When the knife pin of a corkscrew is riveted, the blow must not reach the ABS grip covers, yet the same joint has to keep them on. Design the piece that goes between, one on each side of the tool, 400,000 a year.

Heights are from the outer face of the steel frame plate. The plate has a 2.3 mm hole. The cover has a 3.6 mm hole through it, and a counterbore 4.8 mm across whose floor is at 2.25 mm. The pin's stem is 2.2 mm across, and its end can be spread by up to 0.5 mm all round, at 45°, from 2.65 mm upward. Nothing may stand higher than 3.75 mm. The piece shows on the outside, is touched in use and gets wet.

The setting force should run from pin to plate through metal alone. So the collar has a barrel, 3.4 mm across, that stands on the plate, and a head that only rests on the cover.

The head is 4.5 mm across, which overlaps the cover's hole by 0.45 mm all round and leaves 0.15 mm in the counterbore. Its underside is 2.25 mm above the plate, level with the counterbore's floor, so the cover is trapped without being crushed. The low dome is 1.1 mm high and feels smooth.

The bore is 2.3 mm, which leaves a barrel wall of 0.55 mm. A 90° countersink in the top takes the spread end of the pin, so the joint ends flush with the dome. Stainless 304 stays bright in the wet and is soft enough to cold-head. The collar is headed with its dome and countersink, pierced and then tumbled.

The model, in FreeCAD:

```python
"""Collar. Here z = 0 is the middle of the tool's thickness; the plate's outer face, the brief's datum, is at z = FRAME_HALF = 2.75 mm."""

import math

import FreeCAD as App
import Part
from FreeCAD import Vector

KNIFE_HEAD = (4.5, 1.1)
HEAD_EDGE = 0.3
PLAY = 0.1
STEM_D = 2.2
COLLAR_D, SINK_D, SINK_Z = 3.4, 3.2, 5.4  # the knife rivet is spun into two collars that stand on the plates and trap the covers
SEAT_Z = 5
SHEET = 1.2
GAP = 3.1
FRAME_HALF = GAP / 2 + SHEET

across, high = KNIFE_HEAD
top = SEAT_Z + high
rise = high - HEAD_EDGE
dome_r = ((across / 2) ** 2 + rise**2) / (2 * rise)
half_angle = math.asin(across / 2 / dome_r) / 2
dome_mid = Vector(dome_r * math.sin(half_angle), 0, top - dome_r * (1 - math.cos(half_angle)))

outline = Part.makePolygon([
    Vector(0, 0, top),
    Vector(0, 0, FRAME_HALF),
    Vector(COLLAR_D / 2, 0, FRAME_HALF),
    Vector(COLLAR_D / 2, 0, SEAT_Z),
    Vector(across / 2, 0, SEAT_Z),
    Vector(across / 2, 0, SEAT_Z + HEAD_EDGE),
])
dome = Part.Arc(Vector(across / 2, 0, SEAT_Z + HEAD_EDGE), dome_mid, Vector(0, 0, top)).toShape()
profile = Part.Face(Part.Wire(outline.Edges + [dome]))
collar = profile.revolve(Vector(0, 0, 0), Vector(0, 0, 1), 360)

bore = Part.makeCylinder((STEM_D + PLAY) / 2, top + 1)
sink_r = SINK_D / 2 + HEAD_EDGE
sink_top = SINK_Z + (SINK_D - STEM_D) / 2 + HEAD_EDGE
sink = Part.makeCone(0, sink_r, sink_r, Vector(0, 0, sink_top - sink_r))  # 90 degrees
collar = collar.cut(bore).cut(sink)

result = collar
Part.show(result)
```
